A photometer picks its colour by turning one of up to twelve glass filters into a lamp's beam. Design the carrier, which sits straight on a stepper motor's shaft.

Datum: the shaft's axis and the face of the lamp bracket; z away from the bracket.
- Shaft: 5 across, ending at z 22, with a flat.
- Filters: 15 across, 4 thick, centred at radius 46. They are bonded in.
- The lamp's nose, 7 across, ends at z 9. The light guide starts at z 25.
- A slotted light barrier finds home. Its beam is at radius 56, its gap runs from z 10 to 18, and its throat ends at radius 60.
- A housing roof lies at z 25.5.
- Speed 600 rpm. The motor gives 0.18 N m.
- Stray light must be kept low.
- 300 a year.

The wheel must run true in an 8 mm gap, so it is turned from aluminium 6061 with bore and faces in line. Black anodising absorbs stray light.

The rim is 6 thick, from z 11 to 17. That leaves 1 mm to each side of the barrier's gap and 2 mm to the lamp. The diameter is 116, which ends 2 short of the throat.

Twelve seats, 15.1 across and 4 deep, take the filters flush. Below each a 12 mm hole leaves a 1.5 mm ledge and passes the whole 7 mm beam. Between seats 8.7 mm of metal remain. A 2 mm hole near the rim, halfway between two seats, is the home mark.

A hub 13 across rises 7 above the rim for an M3 set screw on the shaft's flat.

The wheel weighs under 0.17 kg, so its inertia is below 0.0003 kg m². Reaching 600 rpm in 0.2 s takes at most 0.09 N m, half of what the motor gives.

CAD program (build123d, mm):

```python
"""Filter wheel."""

import math
from build123d import *

CUT = Mode.SUBTRACT


def polar(r, degrees, about=(0, 0)):
    return about[0] + r * math.cos(math.radians(degrees)), about[1] + r * math.sin(math.radians(degrees))


def ring(r, count, first=0, about=(0, 0)):
    return [polar(r, first + 360 * k / count, about) for k in range(count)]


def across(axis, start, end):
    return {"X": Plane.YZ.offset(start), "Y": Plane.XZ.offset(-end), "Z": Plane.XY.offset(start)}[axis]


def outline(corners):
    """A flat face through the corners; a third number rounds that corner."""
    with BuildSketch() as shape:
        area = sum(a[0] * b[1] - a[1] * b[0] for a, b in zip(corners, [*corners[1:], corners[0]]))
        Polygon(*[c[:2] for c in (corners if area > 0 else corners[::-1])], align=None)
        for u, v, r in (c for c in corners if len(c) > 2 and c[2]):
            fillet(shape.vertices().sort_by_distance((u, v, 0))[0], r)
    return shape.sketch


def prism(shape, axis, start, end, mode=Mode.ADD):
    plane = across(axis, start, end)
    extrude(plane * (outline(shape) if isinstance(shape, list) else shape), amount=end - start, dir=plane.z_dir, mode=mode)


def rod(d, start, end, at=((0, 0),), axis="Z", mode=Mode.ADD):
    with BuildSketch() as rounds:
        with Locations(*at):
            Circle(d / 2)
    prism(rounds.sketch, axis, start, end, mode)


def holes(d, start, end, at=((0, 0),), axis="Z"):
    rod(d, start, end, at, axis, CUT)


FILTER_R = 46
FILTER_D = 15
FILTER_T = 4
FILTER_SEATS = 12
FILTER_WHEEL_R = 58
FILTER_WHEEL_ZS = (11, 17)

(low, top), seats = FILTER_WHEEL_ZS, ring(FILTER_R, FILTER_SEATS, 90)
with BuildPart() as wheel:
    rod(2 * FILTER_WHEEL_R, low, top)
    rod(13, top, top + 7)
    holes(3, 0, 7, [(0, top + 3.5)], "X")
    holes(5.02, low, top + 7)
    holes(FILTER_D + 0.1, top - FILTER_T, top, seats)
    holes(FILTER_D - 3, low, top, seats)
    holes(2, low, top, [polar(FILTER_WHEEL_R - 2.5, 15)])  # index

result = wheel.part
```
